- Raises one corner of a platform by 200 µm from a piezo stack's 43 µm, without friction, and lets the platform tilt ±0.5 mrad.
- Datum: floor under it; x across, y along, z up.
- Platform: underside z 14.5, M3 screws at (4, -37.5) and (-4, -45.5).
- Floor: M3 threads at (4, 27) and (-4, 31.7); 2 mm dowels, 4 mm proud, at (-4.5, 23.5) and (4.5, 32.5).
- Stack: 5 × 5 mm, along y from -21 to 15, at z 4. A 7 mm cap follows; an M3 × 0.35 screw bears on it at y 17. A lock screw reaches that from below at y 24.5.
- Spring: 5.5 mm, 51 N down at y -26, round an M3 screw from above.
- Stop screw: M3 from below at y -41.5.
- Room: x ±7, y -48.5 to 35; outer corner R4.5.
- Pad loads: 20 N down, of which 13 N is weight; 22 N up.
- 800 yearly.

One piece of 7075 bends at two necks, so nothing slides. The bar is milled and tapped first; a wire then cuts the profile from the side.

The pivot sits at z 11, straight above the screw's contact, so the cap only rocks there. The stack pushes 7 mm below it and the pad neck is 50 mm away: gain 7.1, or 308 µm before losses.

The spring, 43 mm from the pivot, squeezes the stack with 51 × 43 / 7 = 313 N. A 22 N pull takes off 157 N, so the ceramic stays in compression.

The pivot is 0.8 mm thick and 13 mm wide. It leans 9°, along the sum of 313 N and 51 N, and is pulled at 317 / 10.4 = 30 MPa. The pad neck is milled to 3 mm wide and cut to 1.2 mm thick, so that it twists when the platform tilts. Lever and pad clear the floor by 0.5 mm, and the lever clears the platform by as much.

The part in OpenSCAD (millimetres):

```openscad
// Lift lever.

$fn = 96;

EPS = 0.01;

THREAD = 3;
CORE = 2.5;
CLEAR = 3.4;
RUN_OUT = 1.5;  // drilled beyond a blind thread
SLIP = 0.02;
GAP = 0.5;  // round all that moves
HEIGHT = 30;
PLATFORM_T = 6;
PLATFORM_Z = HEIGHT - PLATFORM_T;
PAD_SCREWS = [[45.5, -37.5], [37.5, -45.5]];
HEAD_BORE = 6;
STACK_W = 5;
LIFT_STACK_L = 36;
CAP_D = 7;
CAP_T = 2;
ZERO_L = 6;
ZERO_HEAD = 3;
CROWN_H = 0.7;
TAKE_UP = 0.8;
SEAT_Y = CROWN_H + ZERO_HEAD + TAKE_UP;
NECK = 3;
LIFT_PIVOT_T = 0.8;
SLANT = 9;
ROOT_R = 0.5;
WIRE_R = 0.15;
TROUGH_Z = 9.5;
LIFT_X = 41.5;
LIFT_W = 13;
LIFT_H = PLATFORM_Z - GAP - TROUGH_Z;
LIFT_IN = LIFT_X - LIFT_W / 2;
LIFT_OUT = LIFT_X + LIFT_W / 2;
LIFT_FROM = -21;
LIFT_STACK_Z = 4;
LIFT_PIVOT_Z = 11;
LIFT_PIVOT_Y = LIFT_FROM + LIFT_STACK_L + CAP_T;  // over the crown, so that the cap only rocks on it
PAD_NECK_L = 4;  // waisted, so that it twists when the platform tilts
PAD_NECK_W = 3;
PAD_NECK_T = 1.2;
NOTCH_R = 1.6;
PAD_NECK_Y = PAD_NECK_L / 2 - LIFT_IN;
NOTCH_DEPTH = 6;
PAD_R = 4;
LIFT_THREAD = 7.5;
FOOT_H = 10;
POST_SCREWS = [[4, 27], [-4, 31.7]];
DOWEL_D = 2;
DOWELS = [[-4.5, 23.5], [4.5, 32.5]];
LOCK_Y = 24.5;
LIFT_SPRING_Y = -26;
LIFT_SPRING_Z = 2.5;
SPRING_HOLE = 3.8;
SPRING_BORE = 6.2;
LIFT_SPRING_D = 5.5;
RECESS = 1;
RECESS_PLAY = 0.1;

function drill_point(d) = d / 2 / tan(59);

module span(x0, x1, y0, y1) {
    translate([x0, y0]) square([x1 - x0, y1 - y0]);
}

// A hole downward from the origin, tapped in a deeper drilled one.
module tapped(depth) {
    drilled = depth + RUN_OUT;
    rotate_extrude()
        polygon([
            [0, EPS], [0, -drilled - drill_point(CORE)], [CORE / 2, -drilled], [CORE / 2, -depth],
            [THREAD / 2, -depth], [THREAD / 2, EPS]
        ]);
}

// A through hole with a wider bore, from the lever's top down to bore_z.
module counterbored(d, bore_d, bore_z) {
    translate([0, 0, -EPS]) cylinder(d = d, h = LIFT_H + 2 * EPS);
    translate([0, 0, bore_z]) cylinder(d = bore_d, h = LIFT_H - bore_z + EPS);
}

// Rounds a wire cut's corners: generous at the part's inside corners, such as the flexures' roots, the wire's own radius at its outside ones.
module wire_cut() {
    offset(r = -WIRE_R) offset(r = WIRE_R + ROOT_R) offset(delta = -ROOT_R) children();
}

// What the wire takes out of a lift lever, seen from the side. From the left: pad, neck, lever, pivot, post.
module lift_cuts() {
    post = LIFT_PIVOT_Y + SEAT_Y;
    flexures = [
        [PAD_NECK_Y, PAD_NECK_L, PAD_NECK_T, 0],
        [LIFT_PIVOT_Y, NECK, LIFT_PIVOT_T, SLANT]
    ];  // y, length, thickness, slant
    difference() {
        union() {
            span(-LIFT_OUT - 1, post, -1, GAP);  // pad and lever clear the floor
            span(-LIFT_IN, LIFT_IN + 1, LIFT_H, LIFT_H + 2);  // lever and post clear the platform
            span(LIFT_FROM, post, 0, LIFT_STACK_Z + STACK_W / 2 + GAP);  // room for the stack
            span(LIFT_PIVOT_Y - ZERO_L, post, 0, LIFT_STACK_Z + CAP_D / 2 + GAP);  // and for its cap and zero screw
            for (f = flexures)
                span(f[0] - f[1] / 2, f[0] + f[1] / 2, 0, LIFT_H);
        }
        for (f = flexures)
            translate([f[0], LIFT_PIVOT_Z]) rotate(f[3])
                square([f[1] + 1, f[2]], center = true);
    }
}

module outline() {
    hull() {
        span(-LIFT_W / 2, LIFT_W / 2, -LIFT_OUT + PAD_R, LIFT_IN - GAP);
        span(-LIFT_W / 2, LIFT_W / 2 - PAD_R, -LIFT_OUT, LIFT_IN - GAP);
        translate([LIFT_W / 2 - PAD_R, -LIFT_OUT + PAD_R]) circle(PAD_R);
    }
}

module notch() {
    offset(r = NOTCH_R)
        square([LIFT_W - 2 * NOTCH_R, PAD_NECK_L - 2 * NOTCH_R], center = true);
}

difference() {
    linear_extrude(LIFT_H + GAP) outline();

    for (side = [-1, 1])
        translate([side * (PAD_NECK_W + LIFT_W) / 2, PAD_NECK_Y, LIFT_H + GAP - NOTCH_DEPTH])
            linear_extrude(NOTCH_DEPTH + EPS) notch();

    for (p = PAD_SCREWS)
        translate([p[0] - LIFT_X, p[1], LIFT_H + GAP]) tapped(LIFT_THREAD);
    translate([0, -LIFT_X, 0]) rotate([180, 0, 0]) tapped(LIFT_THREAD);

    translate([0, LIFT_SPRING_Y, 0]) {
        counterbored(SPRING_HOLE, SPRING_BORE, LIFT_SPRING_Z + RECESS);
        translate([0, 0, LIFT_SPRING_Z])
            cylinder(d = LIFT_SPRING_D + RECESS_PLAY, h = LIFT_H - LIFT_SPRING_Z);
    }

    for (p = POST_SCREWS)
        translate(p) counterbored(CLEAR, HEAD_BORE, FOOT_H);
    for (p = DOWELS)
        translate([p[0], p[1], -EPS]) cylinder(d = DOWEL_D + SLIP, h = LIFT_H + 2 * EPS);
    translate([0, LOCK_Y, 0]) rotate([180, 0, 0]) tapped(LIFT_STACK_Z);

    translate([0, LIFT_IN, LIFT_STACK_Z]) rotate([90, 0, 0])
        cylinder(d = 3, h = LIFT_IN - LIFT_PIVOT_Y);  // M3 x 0.35

    rotate([90, 0, 90])
        linear_extrude(2 * LIFT_W, center = true) wire_cut() lift_cuts();
}
```
